Please design the rotating end cover of a drone's outrunner motor. Heights run from the motor's mounting face.

It carries a magnet ring of 53.2 mm bore and 55.6 mm outside diameter, whose upper edge is at 22 mm; the magnets stand inside that bore and reach up to 19.5 mm. It sits on a 6.03 mm steel shaft, against a collar face at 24.5 mm; the shaft continues upward. A propeller adapter, 21 mm across, bears on the cover at 31 mm and is held by two M3 screws 12 mm apart. Inside, the fixed windings reach 23 mm radius and 22 mm height.

The rotor turns at up to 4,400 rpm, passes 1.27 N m to the propeller and takes 46 N of thrust either way along the shaft. Cooling air enters below and has to leave here. People handle the motor, so no raw edges. It must run true. Quantity: 600 a year.

Running true comes first, so this is a turned part: shaft bore, magnet seat and adapter face share one axis. I use 6061, which is light at the rim.

The 6 mm bore is pressed on the 6.03 mm shaft and runs from the collar at 24.5 mm to the top at 31 mm. A spigot 2.2 mm high and 53.16 mm across centres the magnet ring and leaves a thin gap for adhesive. The inside is hollowed to 26.5 mm height, 4.5 mm above the windings, and the top slopes down towards the rim to save weight there.

Torque goes straight from the cover to the adapter through two tapped M3 holes. At 12 mm spacing, 1.27 N m puts 106 N on each screw.

Six milled slots, 2 mm high, open the rim just above the magnet ring, and rotation flings the warm air out. Tumbling takes off their sharp edges.

The part in build123d (millimetres):

```python
"""Motor bell."""

from build123d import *

BOND_GAP = 0.04
LEAD_IN = 0.5
MOTOR_D = 55.6
OUTLETS, OUTLET_Z, OUTLET_H, OUTLET_CUT_D, OUTLET_CUT_R = 6, 23.5, 2, 20, 33  # slots in the bell's rim, which fling the cooling air out
BAND_TOP = 22
BAND_BORE = 53.2
SPIGOT_D, SPIGOT_H, BELL_BORE, BELL_FLOOR = BAND_BORE - BOND_GAP, 2.2, 50, 24.5
BELL_HUB_D, BELL_RECESS = 20, 26.5
BELL_EDGE, BELL_TOP, BELL_TOP_D = 27.5, 31, 32
SHAFT_D = 6
PROP_PITCH = 12
ON_BASE = (Align.CENTER, Align.CENTER, Align.MIN)


def fourfold(*points):
    """Each point with its mirror images about x and y."""
    return list(dict.fromkeys((sx * x, sy * y) for x, y in points for sx in (1, -1) for sy in (1, -1)))


def turned(profile):
    """A solid of revolution about z from (radius, z) corners."""
    with BuildPart() as body:
        with BuildSketch(Plane.XZ):
            with BuildLine():
                Polyline(*profile, close=True)
            make_face()
        revolve(axis=Axis.Z)
    return body.part


r, spigot, low = MOTOR_D / 2, SPIGOT_D / 2, BAND_TOP - SPIGOT_H
with BuildPart() as bell:
    add(turned([(SHAFT_D / 2, BELL_FLOOR), (BELL_HUB_D / 2, BELL_FLOOR), (BELL_HUB_D / 2, BELL_RECESS), (BELL_BORE / 2, BELL_RECESS), (BELL_BORE / 2, low),
                (spigot - LEAD_IN, low), (spigot, low + LEAD_IN), (spigot, BAND_TOP), (r, BAND_TOP), (r, BELL_EDGE - 1), (r - 1, BELL_EDGE), (BELL_TOP_D / 2, BELL_TOP), (SHAFT_D / 2, BELL_TOP)]))
    with Locations(*fourfold((0, PROP_PITCH / 2))):
        Cylinder(3 / 2, BELL_TOP, align=ON_BASE, mode=Mode.SUBTRACT)
    with Locations((0, 0, OUTLET_Z)), PolarLocations(OUTLET_CUT_R, OUTLETS):
        Cylinder(OUTLET_CUT_D / 2, OUTLET_H, align=ON_BASE, mode=Mode.SUBTRACT)

result = bell.part
```
